In a robot's wrist a short shaft carries a bevel gear and drives the last reducer at up to 5,100 rpm. This part holds the shaft's two ball bearings, 8 × 19 × 6 mm, in the aluminium wrist body and must come out again with shaft and gear. Levels are from the wrist's centre. The bearings lie at 20 to 26 and 30 to 36 mm. The body has a 24 mm H7 bore up to level 34, then a 38 mm recess whose floor has three M3 threads on a 31 mm circle. The reducer begins at level 41. The gear is 21.4 mm across and pushes sideways with about 80 N. It runs in grease; 1,200 a year.

The gear passes through the 24 mm bore, so a flanged sleeve can carry shaft, bearings and gear out together. Round a 19 mm bearing the bore leaves a wall of 2.5 mm. I use C45 steel, which expands with the bearing rings as the wrist warms.

The sleeve is turned from bar. The second bearing seat is bored with the part held on its finished pilot, which keeps both seats in line. A 17 mm shoulder separates the rings. It is 3.9 mm long in a 4 mm gap, so the outer rings have 0.1 mm of float and aren't jammed against each other.

The flange is 37.5 mm across and 3.5 mm thick. With M3 heads 3 mm high on top, the assembly ends at level 40.5, half a millimetre below the reducer.

CAD program (build123d, mm):

```python
"""Nose cartridge."""

import math
from collections import namedtuple
from build123d import *

TOP, UNDER = Plane.XY, Plane((0, 0, 0), (1, 0, 0), (0, 0, -1))
Thread = namedtuple("Thread", "pitch core clear head key")
M = {3: Thread(0.5, 2.5, 3.4, 5.5, 2.5), 4: Thread(0.7, 3.3, 4.5, 7, 3), 5: Thread(0.8, 4.2, 5.5, 8.5, 4),
     6: Thread(1, 5, 6.6, 10, 5), 8: Thread(1.25, 6.8, 9, 13, 6), 10: Thread(1.5, 8.5, 11, 16, 8),
     12: Thread(1.75, 10.2, 13.5, 18, 10), 16: Thread(2, 14, 18, 24, 14)}
LEAD_IN = 0.5


def side(plane, x=0, y=0, z=0):
    """The same side, with its origin at x, y, z."""
    return Plane((x, y, z), plane.x_dir, plane.z_dir)


def polar(radius, angle):
    return radius * math.cos(math.radians(angle)), radius * math.sin(math.radians(angle))


def ring(pcd, count, start=0):
    return [polar(pcd / 2, start + 360 * k / count) for k in range(count)]


def outline(*corners):
    """A face through corners (u, v) or (u, v, corner radius)."""
    with BuildSketch(mode=Mode.PRIVATE) as sketch:
        with BuildLine():
            Polyline(*[c[:2] for c in corners], close=True)
        make_face()
        for u, v, radius in (c for c in corners if len(c) == 3):
            fillet(sketch.vertices().sort_by_distance((u, v, 0))[0], radius)
    face = sketch.face()
    return face if face.normal_at().Z > 0 else outline(*corners[::-1])


def oblong(u0, u1, v0, v1, radius):
    return outline((u0, v0, radius), (u1, v0, radius), (u1, v1, radius), (u0, v1, radius))


def centred(length, width, radius):
    return oblong(-length / 2, length / 2, -width / 2, width / 2, radius)


def stadium(u0, u1, radius):
    with BuildSketch(mode=Mode.PRIVATE) as sketch:
        SlotCenterPoint(((u0 + u1) / 2, 0), (u1, 0), 2 * radius)
    return sketch.face()


def prism(face, low, high, plane=TOP):
    return Solid.extrude(plane.offset(low) * face, plane.z_dir * (high - low))


def rod(d, low, high, plane=TOP, at=(0, 0)):
    return Solid.make_cylinder(d / 2, high - low, side(plane, *plane.from_local_coords((*at, low))))


def turned(profile, plane=TOP):
    """A profile of (radius, level) revolved about the plane's normal."""
    return Solid.revolve(plane.location * (Plane.XZ * outline(*profile)), 360, Axis(plane.origin, plane.z_dir))


def stepped(start, steps, inside=False):
    """The contour through steps (diameter, up to level), with a lead-in on every edge that stands out."""
    way, points = -1 if inside else 1, []
    for k, (d, end) in enumerate(steps):
        r = d / 2
        rises = [way * (d - steps[j][0]) / 2 if 0 <= j < len(steps) else 9 for j in (k - 1, k + 1)]
        first, last = (min(LEAD_IN, d / 25, (end - start) / 4) if d and rise > LEAD_IN else 0 for rise in rises)
        points += [(r - way * first, start), (r, start + first)] if first else [(r, start)]
        points += [(r, end - last), (r - way * last, end)] if last else [(r, end)]
        start = end
    return points


Round = namedtuple("Round", "start outside inside", defaults=[None])


def half_section(piece):
    """The sketch that a round piece is revolved from."""
    inside = stepped(piece.start, piece.inside or [(0, piece.outside[-1][1])], inside=True)
    return Plane.XZ * outline(*stepped(piece.start, piece.outside), *inside[::-1])


Cut = namedtuple("Cut", "kind name plane level at size depth")
RIM_WAY = 19.3  # what the cutter clears round a rim


def drilled(name, plane, level, at, d, depth, ream=False):
    return Cut("ream" if ream else "drill", name, plane, level, at, d, depth)


def tapped(name, plane, level, at, m, depth):
    return Cut("tap", name, plane, level, at, m, depth)


def cutter(cut):
    """What one feature takes away, about its own mouth."""
    kind, size, depth = cut.kind, cut.size, cut.depth
    if kind == "face" and isinstance(size, tuple):
        return Solid.make_box(*size, depth, Plane((-size[0] / 2, -size[1] / 2, 0)))
    if kind == "recess":
        return prism(centred(*size), -depth, 0)
    if kind == "channel":
        return rod(size[0], -depth, 0).cut(rod(size[1], -depth, 0))
    if kind in ("rim", "back"):
        return rod(size + 2 * RIM_WAY, -depth, 0).cut(rod(size, -depth, 0))
    r = size / 2
    if kind in ("face", "spot"):
        return rod(size, 0, depth)
    if kind == "pocket":
        return rod(size, -depth, 0)
    if kind == "seat":
        return turned([(0, 0), (0, -depth), (r, -depth), (r, -LEAD_IN), (r + LEAD_IN, 0)])
    if kind == "tap":
        core, deep = M[size].core / 2, depth + 2 * M[size].pitch
        return turned([(0, 0), (0, -deep - 0.6 * core), (core, -deep), (core, -depth), (r, -depth), (r, 0)])
    return turned([(0, 0), (0, -depth - 0.6 * r), (r, -depth), (r, 0)])


def places(cut, above=0):
    """Each place of a feature, looking out of the piece."""
    return [cut.plane.location * Pos(u, v, cut.level + above) for u, v in cut.at]


def machine(*cuts):
    """Takes the features out of the part that is being built."""
    for cut in cuts:
        if cut.kind == "pocket" and len(cut.at) == 2:
            tools = [prism(stadium(cut.at[0][0], cut.at[1][0], cut.size / 2), cut.level - cut.depth, cut.level, cut.plane)]
        else:
            tool = cutter(cut)
            tools = [place * tool for place in places(cut)]
        add(tools, mode=Mode.SUBTRACT, clean=False)


PLAY = 0.03  # off a pilot's diameter
NOSE_SEAT = 34
NOSE_PILOT = 24
NOSE_CARTRIDGE_SCREWS = tapped("nose cartridge screws", UNDER, NOSE_SEAT, ring(31, 3, 90), 3, 7.5)
BEVEL_BACK = 19.5
SHIM_T = 0.5
NOSE_BEARINGS = (BEVEL_BACK + SHIM_T, 30)
SEAT_698 = 19.01
END_FLOAT, SEAL_SEAT, SEAL_SHOULDER, SEAL_BACK = 0.1, 17.01, 15, 11  # only the float counts here: this cartridge has no seal


def bearing_seats(bearings, end, sealed=False):
    first, second = bearings
    between = [(SEAL_SEAT, first + SEAL_BACK), (SEAL_SHOULDER, second - END_FLOAT)] if sealed else [(17, second - END_FLOAT)]
    return [(SEAT_698, first + 6), *between, (SEAT_698, end)]


NOSE_CARTRIDGE_HOLES = drilled("screw holes", TOP, NOSE_SEAT + 3.5, NOSE_CARTRIDGE_SCREWS.at, M[3].clear, 4)
NOSE_CARTRIDGE = Round(NOSE_BEARINGS[0], [(NOSE_PILOT - PLAY, NOSE_SEAT), (37.5, NOSE_CARTRIDGE_HOLES.level)],
                       bearing_seats(NOSE_BEARINGS, NOSE_CARTRIDGE_HOLES.level))
piece = NOSE_CARTRIDGE
cuts = [NOSE_CARTRIDGE_HOLES]

with BuildPart() as part:
    revolve(half_section(piece), Axis.Z)
    machine(*cuts)

result = part.part
```
